A floor saw's base is a welded coolant tank whose deck carries the machine. This part stands across the tank under the main column and holds the deck up.

Measured from the inside of the front wall and the top of the floor:
- The rear wall is at 640 mm and the deck's underside at 448 mm. The part joins all four.
- The deck brings down up to 12 kN, centred 307 mm from the front wall.
- Two deck stiffeners, 80 mm deep and 8 mm thick, end against one face, at 192 and 422 mm from the front wall.
- Coolant stands 110 mm deep and must pass at 12 l/min without a visible step in level.
- Each side has its own drain, so sludge up to 30 mm deep should stay on its side.
- Always wet with water-based coolant.
- 400 a year.

The part is a post and a sieve at once, so I start from a full plate, 640 x 448 mm, and open it where the load doesn't run. S235, 5 mm thick, is laser-cut and welded in along all four edges, then painted with the base.

Two windows, 180 wide and 290 high, leave a 180 mm web between them, from 227 to 407 mm, right under the load. It sees 12 kN / (180 x 5) = 13 MPa. Over the windows' height it would buckle at about 45 kN.

The windows start 45 mm above the floor, which holds the sludge back. That leaves 65 mm of their height under the coolant, so 12 l/min passes at less than 10 mm/s. They end 113 mm below the deck, so the 80 mm stiffeners meet solid plate. Corners of 30 mm radius keep cracks from starting there.

The part in FreeCAD (millimetres):

```python
"""Baffle. The inside of the front wall is at y = -157 and the top of the floor at z = 65; y runs to the rear, z up."""

import FreeCAD as App
import Part
from FreeCAD import Vector

BASE_Y = (-162, 488)
BASE_Z = (60, 562)
WALL = 5
INNER_Y = (BASE_Y[0] + WALL, BASE_Y[1] - WALL)
DECK_Z = (513, 523)


def about(middle, size):
    return middle - size / 2, middle + size / 2


def block(x, y, z):
    return Part.makeBox(x[1] - x[0], y[1] - y[0], z[1] - z[0], Vector(x[0], y[0], z[0]))


piece = block((0, WALL), INNER_Y, (BASE_Z[0] + WALL, DECK_Z[0]))
for y in (-20, 340):
    window = block((0, WALL), about(y, 180), (110, 400))
    corners = [e for e in window.Edges if abs(e.BoundBox.XLength - WALL) < 0.01]
    piece = piece.cut(window.makeFillet(30, corners))

result = piece
Part.show(result)
```
